If a robot's elbow overruns, a striker on one arm must be cushioned before metal meets metal. The cushion sits on a cast blade of the other arm and is hit from either side.

Measured from the elbow axis, the blade runs radially from about radius 103 to 133. It is 23.5 mm wide at its foot, 22.2 mm at its top and 25 mm high, with an M6 thread in its top at radius 117. The striker covers the same radii. To keep the working range free, the cushion may not reach more than 17° to either side of the blade's centre line, nor more than 30 mm above the blade's foot.

The drive's peak of 1,030 N m presses with 8.8 kN at radius 117. In a full-speed hit the 20 kg load alone brings about 160 J. Oil mist is present. The screw must take no part of the blow. We need 1,200 a year.

One piece can serve both directions if it straddles the blade like a saddle. I mould it in NBR of 90 Shore A, which stands oil.

The block follows the striker's path from radius 101 to 133 and spans ±16°. That leaves about 20 mm of rubber on each side of the 24 mm slot. It is 27 mm high, with a 4 mm web over the blade, and its foot stays 2 mm clear of the casting. The M6 screw passes through a slot of its own in that web, 6.6 mm wide and 26 mm long in the direction of the blow, and holds the web down under a washer of 18 mm. The blow must go through the rubber into the blade, and not into the screw. With a round 6.6 mm hole the screw would take a part: the web would have 0.3 mm of play round it, while the blade's slot has 0.9 mm to the blade's top. The striker pushes on the web too, and 8.8 kN squeezes the 20 mm of rubber by some 6 mm, so with the 0.9 mm the web can move by about 7 mm. The slot gives the screw 10 mm of room each way. The screw is turned in only until the washer rests on the web, and thread-locking compound keeps it there; a web that is clamped hard would drag on the screw.

At 8.8 kN the end face of 32 x 27 mm carries about 10 MPa. The 160 J is harder: some 17 cm³ of rubber must take 9 J/cm³ from the load alone, and the moving arm and the motor's rotor add to that. I treat the buffer as a part to replace after a full-speed hit, and that hit has to be tested, also for whether the web reaches the screw. The sides have 1° of draft and the corners are rounded for the mould.

The part in FreeCAD (millimetres):

```python
"""Buffer for the elbow (A3). It stands on z = 0, which lies 2 mm above the blade's foot; the elbow axis is parallel to z, at x = -117, y = 0."""

import math
import FreeCAD as App
import Part
from FreeCAD import Vector

Z = Vector(0, 0, 1)
CLEAR = {3: 3.4, 4: 4.5, 5: 5.5, 6: 6.6, 8: 9, 10: 11, 12: 13.5}


def polar(r, degrees):
    return r * math.cos(math.radians(degrees)), r * math.sin(math.radians(degrees))


def corners(points, z):
    """Each corner of a closed outline as the three points of its arc."""
    out = []
    for k, (u, v, r) in enumerate(points):
        here = Vector(u, v, z)
        a, b = ((Vector(*points[j % len(points)][:2], z) - here).normalize() for j in (k - 1, k + 1))
        half = a.getAngle(b) / 2
        run = r / math.tan(half)
        middle = here + (a + b).normalize() * (r / math.sin(half) - r)
        out.append([here + a * run, middle, here + b * run])
    return out


def sketch(points, z):
    """The wire of an outline of corners (u, v, radius) at a height."""
    spots = corners(points, z)
    edges = []
    for here, there in zip(spots, spots[1:] + spots[:1]):
        edges.append(Part.Arc(*here).toShape())
        edges.append(Part.LineSegment(here[-1], there[0]).toShape())
    return Part.Wire(edges)


def sector(centre, r0, r1, a0, a1, corner=4.5):
    """Part of a ring, with rounded corners."""
    def spot(r, a, size):
        x, y = polar(r, a)
        return centre[0] + x, centre[1] + y, size

    def end(r, a):
        return spot(r / math.cos(math.radians(4)), a, corner)

    def arc(r):
        return spot(r / math.cos(math.radians((a1 - a0) / 2 - 4)), (a0 + a1) / 2, r)

    return [end(r1, a0), arc(r1), end(r1, a1), end(r0, a1), arc(r0), end(r0, a0)]


def inset(points, by):
    """An anticlockwise outline moved inward, with its radii."""
    out = []
    for k, (u, v, r) in enumerate(points):
        here = Vector(u, v, 0)
        a = (here - Vector(*points[k - 1][:2], 0)).normalize()
        b = (Vector(*points[(k + 1) % len(points)][:2], 0) - here).normalize()
        there = here + Z.cross(a + b) * (by / (1 + a.dot(b)))
        out.append((there.x, there.y, r - math.copysign(1, a.cross(b).z) * by))
    return out


def drafted(points, height, draft):
    """An outline drawn with draft from z = 0 to a height."""
    slope = math.tan(math.radians(draft))
    return Part.makeLoft([sketch(inset(points, h * slope), h) for h in (0, height)], True, True)


inner, outer, span, blade, height = 101, 133, 16, 24, 27
STOP_WEB = 4
SCREW_SLOT = 26  # along the blow, so that the web can move without reaching the screw


def buffer_block(inner, outer, span, height, corner):
    return drafted(sector((-(inner + outer) / 2, 0), inner, outer, -span, span, corner), height, draft=1)


def buffer_core(blade, height):
    """The slot for the blade, and the screw's slot through the web."""
    blade_slot = Part.makeBox(60, blade, height - STOP_WEB, Vector(-30, -blade / 2, 0))
    r, z = CLEAR[6] / 2, height - STOP_WEB
    y = SCREW_SLOT / 2 - r
    outline = Part.Wire([
        Part.LineSegment(Vector(r, -y, z), Vector(r, y, z)).toShape(),
        Part.Arc(Vector(r, y, z), Vector(0, y + r, z), Vector(-r, y, z)).toShape(),
        Part.LineSegment(Vector(-r, y, z), Vector(-r, -y, z)).toShape(),
        Part.Arc(Vector(-r, -y, z), Vector(0, -y - r, z), Vector(r, -y, z)).toShape(),
    ])
    screw_slot = Part.Face(outline).extrude(Vector(0, 0, STOP_WEB))
    return [blade_slot, screw_slot]


buffer = buffer_block(inner, outer, span, height, 4)
for core in buffer_core(blade, height):
    buffer = buffer.cut(core)

result = buffer.removeSplitter()
Part.show(result)
```
